To push a loaded lift cart of some 740 kg by hand, the operator holds an upright grip behind its right side plate; a bracket must join the two, 40 times a year. Measured from the upright part of the plate's rear edge, below 1200 mm, and from the floor, the grip's top centre is 73 mm behind the edge at 1319 mm. The grip is 266 mm long and leans 9 degrees, its foot further back. Its front has a shallow slot to suit the bracket, at full width from 16 to 94 mm below the top, with its floor 20.5 mm from the axis. A hole for an M8 screw crosses the grip from the back, square to that floor and 30 mm below the top. The side plate is 12 mm aluminium with a free outer face, but an emergency stop begins 110 mm ahead of the edge. Allow for a sideways pull of 300 N at the grip's foot, and for bare hands.

The sideways pull acts about 115 mm behind the side plate's edge: 300 × 0.115 = 34.5 N m. There the bracket is 55 mm high and 15 mm thick, which gives 17 MPa. The grip's foot also hangs 215 mm lower and twists the bracket with 65 N m, or about 19 MPa in shear. Aluminium 6061-T6 carries both easily, so the bracket is milled from plate and anodised.

It lies flat on the outer face and drops into a lobe at the front. This sets its two countersunk M8 screws 93 mm apart in height, to resist the grip's twist. The front edge ends at 93 mm, 17 mm short of the emergency stop.

The rear end is cut at the grip's 9 degrees and sits on the floor of the slot. The slot keeps the grip from turning, so a single M8 screw through the grip into this end is enough. The edges of both faces are rounded by 2 mm for the hands, except at the end in the slot. With the outer ones alone rounded, some 60 mm of square inner edge, above and below, would lie open to bare hands between side plate and grip. The inner round runs on around the lobe, and still leaves 15 mm of flat seat about each screw hole.

The part in CadQuery (millimetres):

```python
"""Right handle bracket, drawn lying on its inner face.

In the part, x runs forward from the upright part of the side plate's rear edge, y up from the floor, z out from the plate's outer face.
The named sizes and the places of grip and screws keep the cart's axes: x to the right from its middle, y forward from that edge, z up from the floor.
"""

import math
import cadquery as cq

ARM_EDGE_R = 2
BOSS_R = 22
HANDLE_T, HANDLE_ZS, HANDLE_FRONT, HANDLE_BOLT_Y, HANDLE_BOLT_ZS = 15, (1244, 1299), 93, 71, (1184, 1277)
GRIP_TOP = (-73, 1319)
GRIP_LEAN = 9
GRIP_END_D = 50
GRIP_SLOT_Y = 20.5
GRIP_BOLT = 30
PITCH = {3: 0.5, 4: 0.7, 5: 0.8, 6: 1, 8: 1.25, 10: 1.5, 12: 1.75}
CLEARANCE = {3: 3.4, 4: 4.5, 5: 5.5, 6: 6.6, 8: 9, 10: 11, 12: 13.5}
SUNK_SEAT = 2.26
HANDLE_SCREW_D = 8
GRIP_SCREW_D, GRIP_SCREW_LENGTH, GRIP_SCREW_SUNK = 8, 50, 12


def outline(*corners):
    """A plate through corners (u, v) or (u, v, radius)."""
    plate = cq.Workplane("XY").polyline([corner[:2] for corner in corners]).close().extrude(HANDLE_T)
    for u, v, radius in [corner for corner in corners if len(corner) == 3]:
        plate = plate.edges("|Z").edges(cq.selectors.NearestToPointSelector((u, v, HANDLE_T / 2))).fillet(radius)
    return plate


def tap(part, place, d, depth):
    """A thread at its major diameter, with the tap drill two pitches deeper."""
    pitch = PITCH[d]
    part = part.copyWorkplane(cq.Workplane(place)).hole(round(d - pitch + 0.01, 1), depth + 2 * pitch)
    return part.copyWorkplane(cq.Workplane(place)).hole(d, depth)


def make_right_handle_bracket():
    low, high = HANDLE_ZS
    lean = math.radians(GRIP_LEAN)
    end = [(GRIP_TOP[0] + GRIP_SLOT_Y / math.cos(lean) + (z - GRIP_TOP[1]) * math.tan(lean), z) for z in (low, high)]
    lobe = HANDLE_BOLT_ZS[0] - BOSS_R
    bracket = outline(*end, (HANDLE_FRONT, high, 20), (HANDLE_FRONT, lobe, BOSS_R), (52, lobe, 20), (12, low, 12))

    # hands reach the inner edges too, between side plate and grip
    bracket = bracket.faces("|Z").edges("not <X").fillet(ARM_EDGE_R)

    bracket = (
        bracket.copyWorkplane(cq.Workplane("XY", origin=(0, 0, HANDLE_T)))
        .pushPoints([(HANDLE_BOLT_Y, z) for z in HANDLE_BOLT_ZS])
        .cskHole(CLEARANCE[HANDLE_SCREW_D], SUNK_SEAT * HANDLE_SCREW_D, 90)
    )

    # 1.5 pitches and more past the screw's tip
    reach = GRIP_SCREW_LENGTH + GRIP_SCREW_SUNK - (GRIP_END_D / 2 + GRIP_SLOT_Y)
    depth = math.ceil(reach + 1.6 * PITCH[GRIP_SCREW_D])
    seat = cq.Plane(
        origin=(
            GRIP_TOP[0] + GRIP_SLOT_Y * math.cos(lean) - GRIP_BOLT * math.sin(lean),
            GRIP_TOP[1] - GRIP_SLOT_Y * math.sin(lean) - GRIP_BOLT * math.cos(lean),
            HANDLE_T / 2,
        ),
        xDir=(0, 0, 1),
        normal=(-math.cos(lean), math.sin(lean), 0),
    )
    return tap(bracket, seat, GRIP_SCREW_D, depth)


result = make_right_handle_bracket()
```
